This arm carries one motor of a quadcopter: 40 N of thrust acts upward 326.4 mm along its centre line from the datum, and the motor axis may lean by 1 degree at most; the motor takes four M4 screws on a 25 or 30 mm circle, and its shaft end projects below. Two plates clamp the root out to 73.5 mm, with an M5 bolt at (60, 0) and M3 screws at (38.9, −7.1) and (21.9, 14.8), while a fixed 5.7 mm screw head hangs into the root's upper face at (18.0, 3.5) and must not stop the arm being drawn straight outward. Neighbouring arms begin at two lines, y = −x and y = x + 7.1; 2,400 are needed a year, one shape for all corners, two of them upside down, with motor leads taped along the top.

Lean decides the section. A 26 x 8 mm shank in carbon-epoxy with two thirds of its plies lengthwise (80 GPa) leans 40 × 253² / (2 × 80,000 × 1,109) = 0.0144 rad, or 0.83 degrees; 7 mm sheet would give 1.2.

The arm is routed from flat sheet with plain through holes, so it works either way up. Its root is mitred 0.15 mm short of both neighbour lines, which leaves 0.3 mm between arms. A 6.2 mm fork, open at the root, passes the fixed screw head with 0.25 mm a side, so the arm can be drawn out.

The shank widens to a 45 mm motor pad. Four 4.3 mm slots cover screw circles from 25 to 33 mm, and a 9 mm hole clears the shaft. The outline is broken by 0.3 mm on both faces to spare hands and motor leads.

CAD program (CadQuery, mm):

```python
"""Arm. Along x. The front right and rear left arms are the same piece turned over."""

import math
import cadquery as cq

ARM_T = 8
M3_CLEAR = 3.2
M4_CLEAR = 4.3
M5_CLEAR = 5.3
ARM_OUTSIDE_R, ARM_INSIDE_R = 0.8, 1.8
WHEELBASE = 660
ARM_ANGLE = 45
ARM_START = 5  # where an arm's centre line crosses the body's
ARM_W = 26
FLARE_AT = 56  # along the arm: arm and plates widen from here to the waist
BOLT_AT = 60
ARM_COS, ARM_SIN = math.cos(math.radians(ARM_ANGLE)), math.sin(math.radians(ARM_ANGLE))
MOTOR_AT = math.sqrt((WHEELBASE / 2) ** 2 - (ARM_START * ARM_SIN) ** 2) - ARM_START * ARM_COS
WAIST = (2.5, 34)  # between the two arms of one side
CROTCH = (29.5, 4.5)  # between the two arms of one end
MIDDLE_POST = (37.5, 22.5)
WAIST_SCREW = (10, 26)
STACK_PITCH = 30.5  # the 30.5 x 30.5 M3 board standard
ROOT_GAP = 0.3  # between the mitres of neighbouring roots
FORK_W = 6.2  # the root is forked round the head of a stack screw, so that an arm draws out with the boards in place
EDGE_BREAK = 0.3  # round both faces, for hands and motor leads
ROOT_STEP = (33, 36)  # the root narrows to the shank between these
MOTOR_PAD = [(-21, ARM_W / 2), (-14.5, 19), (-10.5, 19.5), (-7.5, 22.5), (7.5, 22.5), (10, 20), (18.5, 18.5), (22, 19.5), (34, 14.5), (36, 10), (43, 7)]
SHAFT_HOLE_D = 9
MOTOR_SLOT_CIRCLES = (25, 33)  # takes the standard 4 x M4 motor patterns on 25 and 30 mm circles
TIP_HOLE_D, TIP_HOLE_AT = 5, 36


def on_arm(along, across=0):
    """The plan point of a place on the rear right arm; across is positive toward the waist."""
    return (ARM_START + along * ARM_COS - across * ARM_SIN, along * ARM_SIN + across * ARM_COS)


def in_arm(point):
    """The reverse: a plan point as along and across that arm."""
    x, y = point[0] - ARM_START, point[1]
    return (x * ARM_COS + y * ARM_SIN, y * ARM_COS - x * ARM_SIN)


def left(points):
    """The same run of an outline on the left side."""
    return [(x, -y) for x, y in reversed(points)]


def anticlockwise(points):
    area = sum(a[0] * b[1] - a[1] * b[0] for a, b in zip(points, points[1:] + points[:1]))
    return points if area > 0 else points[::-1]


def rounded(points, radius, inside_radius=None):
    """A polygon with every corner rounded; its inside corners may have a radius of their own."""
    points = [cq.Vector(*p) for p in anticlockwise(points)]
    arcs = []
    for a, b, c in zip(points[-1:] + points, points, points[1:] + points[:1]):
        hollow = (b.x - a.x) * (c.y - b.y) < (b.y - a.y) * (c.x - b.x)
        r = (inside_radius or radius) if hollow else radius
        back, ahead = (a - b).normalized(), (c - b).normalized()
        half = back.getAngle(ahead) / 2
        setback = r / math.tan(half)
        middle = b + (back + ahead).normalized() * (r / math.sin(half) - r)
        arcs.append((b + back * setback, middle, b + ahead * setback))
    outline = cq.Workplane("XY").moveTo(arcs[-1][2].x, arcs[-1][2].y)
    for start, middle, end in arcs:
        outline = outline.lineTo(start.x, start.y).threePointArc((middle.x, middle.y), (end.x, end.y))
    return outline.close()


FLARE = on_arm(FLARE_AT, ARM_W / 2)
STACK = (STACK_PITCH / 2, STACK_PITCH / 2)

seam, tine = ROOT_GAP / 2, FORK_W / 2 / ARM_SIN
fork = [(seam + tine, seam), (STACK[0] + tine, STACK[1]), (STACK[0], STACK[1] + tine), (seam, seam + tine)]
root = [in_arm(p) for p in (CROTCH, (CROTCH[0], seam), *fork, (seam, WAIST[1]), WAIST, FLARE)]
pad = [(MOTOR_AT + x, y) for x, y in MOTOR_PAD]
step = [(ROOT_STEP[1], -ARM_W / 2), (ROOT_STEP[0], root[0][1])]
inner, outer = MOTOR_SLOT_CIRCLES

arm = (
    rounded(root + pad + left(pad) + step, ARM_OUTSIDE_R, ARM_INSIDE_R)
    .extrude(ARM_T)
    .faces("|Z").edges().chamfer(EDGE_BREAK)
)
arm = (
    arm.faces(">Z").workplane(origin=(MOTOR_AT, 0, 0))
    .polarArray((inner + outer) / 4, 45, 360, 4)
    .slot2D((outer - inner) / 2 + M4_CLEAR, M4_CLEAR)
    .cutThruAll()
    .pushPoints([(0, 0)]).hole(SHAFT_HOLE_D)
    .pushPoints([(TIP_HOLE_AT, 0)]).hole(TIP_HOLE_D)
)
arm = (
    arm.faces(">Z").workplane(origin=(0, 0, 0))
    .pushPoints([(BOLT_AT, 0)]).hole(M5_CLEAR)
    .pushPoints([in_arm(MIDDLE_POST), in_arm(WAIST_SCREW)]).hole(M3_CLEAR)
)

result = arm
```
